- Left carrying handle of a tabletop autoclave. One person lifts the loaded machine by two such grips: 90 N upward here, 195 mm from the pot's axis.
- Distances below are from that axis, heights from the upper face of the bracket's web.
- Bracket: a steel U, open upward, 48 mm wide outside. Its sides end 13.5 mm up and it reaches out to 172 mm. Two M5 screws come up through the web at 163 mm, 10 mm either side of the middle.
- Pot: 132 mm outside radius. Pot and bracket reach 140 °C, and fingers must not touch the bracket.
- A handle on the lid lies above; its underside is 18.5 mm up.
- The grip may reach out to 250 mm.
- Wiped clean.
- 2,000 a year.

The grip must carry 90 N on a bracket at 140 °C and keep the hand off it. I mould it in PBT-GF30, which stays stiff on hot metal and insulates the hand.

- **Shell:** 92 mm wide with 3 mm walls, open below, so fingers curl into it. Two lengthwise ribs stiffen it. The top is 16.5 mm up, 2 mm under the lid's handle.
- **Load path:** the roof rests on the bracket's sides. Lifting tips the grip about their inner end, at 131 mm, and pulls on the screws: 90 × (195 − 131) / (163 − 131) = 180 N, or 90 N each. They hold in M5 inserts 8 mm long, in bosses that stand on the web.
- **Guard:** a cross rib at 175 mm closes the hollow 2.2 mm beyond the bracket's end. About 39 mm remains for the fingers. The screw heads end 5.7 mm under the web's upper face, so past a guard only 6 mm deep, fingers laid flat under the grip would reach metal at 140 °C. Between the lengthwise ribs the guard therefore goes 11 mm down, and a cover closes the underside from there to the pot.
- **Cover:** a piece of its own in the same plastic, 2 mm thick, pressed in from below after the screws. I ask its designer for a width of 59.6 mm, a length from 1 mm off the pot to 174 mm, and four feet, 22.2 mm high and 3 mm thick, that stand up to the roof beside the bracket. They keep it 3 mm clear of the heads, so its underside lies 5.7 + 3 + 2 = 10.7 mm down, behind the guard. A bead on each lengthwise rib holds 0.6 mm of its edge. The ribs spring aside for it at 1.5 × 2.4 × 0.6 / 24.3² = 0.4% strain, which PBT-GF30 bears; the beads cost two lifters in the mould. With about 7 W/m²K across the air above it and 10 below, the cover settles near 25 + 115 × 7 / 17 = 72 °C: safe to brush, not to hold. The other grip needs the same guard, ribs and cover. The cover is still to be drawn; without it fingers can reach the bracket from below, so no machine may go out before both grips have theirs.
- **Toward the pot:** the sides deepen from 23 to 50.5 mm and hide the bracket from the side. The edge stays 0.5 to 1 mm off the wall.

CAD program (FreeCAD, mm):

```python
"""Lower handle. x runs outward from the pot's axis; the upper face of the bracket's web lies at z = -27.5."""

import FreeCAD as App
import Part
from FreeCAD import Vector
from math import atan2, cos, pi, radians, sin, sqrt, tan

WALL, DRAFT = 3, 0.6  # mouldings
TAPER = tan(radians(DRAFT))
POT_R = 132
HANDLE_HALF = 46
LEFT_X = 218
GRIP_Z = -11
GRIP_UNDER = -34
GRIP_BULGE = 6
GRIP_SIDE = [(169, GRIP_UNDER), (157, -38.5), (129, -61.5), (110, -61.5)]
GRIP_RIB = [(178, GRIP_UNDER + 4), (176.5, -39), (165, -39), (144, -62), (133, -64), (110, -64)]
SHEET, INSERT_D, INSERT_L, BOSS_D = 2, 6, 8, 11.5  # brackets and their screws
GUARD_X, GUARD_FOOT, RIB_Y = 175, -38.5, 31  # between the lengthwise ribs the guard hides the cover's edge
BEAD, BEAD_X = [(RIB_Y, -38.3), (RIB_Y - 1.8, -38.3), (RIB_Y, -41.3)], (140, 155)  # section (y, z) and length; the cover rests on it
POT_BRACKET = dict(web=-29.5, screws=[(163, -10), (163, 10)])


def rod(d, z0, z1, slope=0.0):
    """A cylinder, or a cone of diameter d at z0 whose radius grows by slope on the way to z1."""
    height = abs(z1 - z0)
    base, axis = Vector(0, 0, z0), Vector(0, 0, z1 - z0)
    if slope == 0:
        return Part.makeCylinder(d / 2, height, base, axis)
    return Part.makeCone(d / 2, d / 2 + slope * height, height, base, axis)


def across(points, y0, y1):
    """A side view (x, z), drawn out from y0 to y1."""
    outline = [Vector(x, y0, z) for x, z in points]
    return Part.Face(Part.makePolygon(outline + outline[:1])).extrude(Vector(0, y1 - y0, 0))


def handle_plan(start, end, bulge, inset, z0, z1, full):
    """A handle seen from above, drafted from its full size at the height full."""
    wires = []
    for z in (z0, z1):
        less = inset + (z - full) * TAPER
        half, tip = HANDLE_HALF - less, end - less
        # the end arc, and the corner rounds tangent to it and to the sides
        arc_r = (half**2 + bulge**2) / (2 * bulge)
        arc_x = tip + bulge - arc_r
        r = 6.5 - less
        cx, cy = arc_x + sqrt((arc_r - r) ** 2 - (half - r) ** 2), half - r
        a = atan2(cy, cx - arc_x)
        mid = (a + pi / 2) / 2
        corner = [
            (cx, half),
            (cx + r * cos(mid), cy + r * sin(mid)),
            (arc_x + arc_r * cos(a), arc_r * sin(a)),
        ]
        left = [Vector(x, y, z) for x, y in corner]
        right = [Vector(x, -y, z) for x, y in corner]
        back_left, back_right = Vector(start + less, half, z), Vector(start + less, -half, z)
        wires.append(Part.Wire([
            Part.LineSegment(back_left, back_right).toShape(),
            Part.LineSegment(back_right, right[0]).toShape(),
            Part.Arc(*right).toShape(),
            Part.Arc(right[2], Vector(tip + bulge, 0, z), left[2]).toShape(),
            Part.Arc(left[2], left[1], left[0]).toShape(),
            Part.LineSegment(left[0], back_left).toShape(),
        ]))
    return Part.makeLoft(wires, True, True)


def boss(face, roof):
    """A boss for an M5 heat-set insert, hanging from the roof down to face."""
    body = rod(BOSS_D, face, roof + 3 * WALL, TAPER)
    body = body.cut(rod(INSERT_D, face, face + INSERT_L))
    return body.cut(rod(INSERT_D - 0.2, face + INSERT_L, roof, -2 * TAPER))


def rib(x0, x1, y, thick, z0, z1):
    """A rib that thickens with the draft from z0 up to z1."""
    grow = (z1 - z0) * TAPER
    wedge = Part.makeWedge(
        x0, 0, -thick / 2, -thick / 2 - grow, x0 - grow,
        x1, z1 - z0, thick / 2, thick / 2 + grow, x1 + grow,
    )
    return wedge.rotated(Vector(0, 0, 0), Vector(1, 0, 0), 90).translated(Vector(0, y, z0))


def bead(side):
    """A catch for the cover on a lengthwise rib's inner face, sloped below so that the cover rides over it."""
    x0, x1 = BEAD_X
    outline = [Vector(x0, side * y, z) for y, z in BEAD]
    return Part.Face(Part.makePolygon(outline + outline[:1])).extrude(Vector(x1 - x0, 0, 0))


def grip(end, inset):
    """A lower handle as a solid, before its underside is cut."""
    top = GRIP_Z - inset
    body = handle_plan(110 - 2 * inset, end, GRIP_BULGE, inset, -70, top, GRIP_UNDER)
    rim = [e for e in body.Edges if e.CenterOfMass.z > top - 0.01 and e.CenterOfMass.x > 115]
    return body.makeFillet(max(2 - inset, 0.8), rim)


def below(line):
    return across([(240, -80), (240, line[0][1]), *line, (100, line[-1][1]), (100, -80)], -60, 60)


def pot_room():
    # turned so that the cone's seam stays clear of the handle
    return rod(2 * POT_R + 0.8, 0, -80, TAPER).rotated(Vector(0, 0, 0), Vector(0, 0, 1), 90)


end = LEFT_X

web = POT_BRACKET["web"] + SHEET
# ribs, beads and bosses
ribs = [rib(115, 240, y, 1.3, -66, GRIP_Z).cut(below(GRIP_RIB)) for y in (-RIB_Y, RIB_Y)]
beads = [bead(side) for side in (-1, 1)]
guard = rib(GUARD_X - 0.7, GUARD_X + 0.7, 0, 2 * HANDLE_HALF, GRIP_UNDER + 0.5, GRIP_Z)
deep_guard = rib(GUARD_X - 0.7, GUARD_X + 0.7, 0, 2 * RIB_Y, GUARD_FOOT, GRIP_Z)
bosses = [boss(web, GRIP_Z - WALL).translated(Vector(x, y, 0)) for x, y in POT_BRACKET["screws"]]
inside = guard.multiFuse([deep_guard] + ribs + beads + bosses).common(grip(end, WALL / 2))

p = grip(end, 0).cut(grip(end, WALL))
p = p.cut(below(GRIP_SIDE))
p = p.fuse(inside)
p = p.cut(pot_room())

result = p.removeSplitter()
Part.show(result)
```
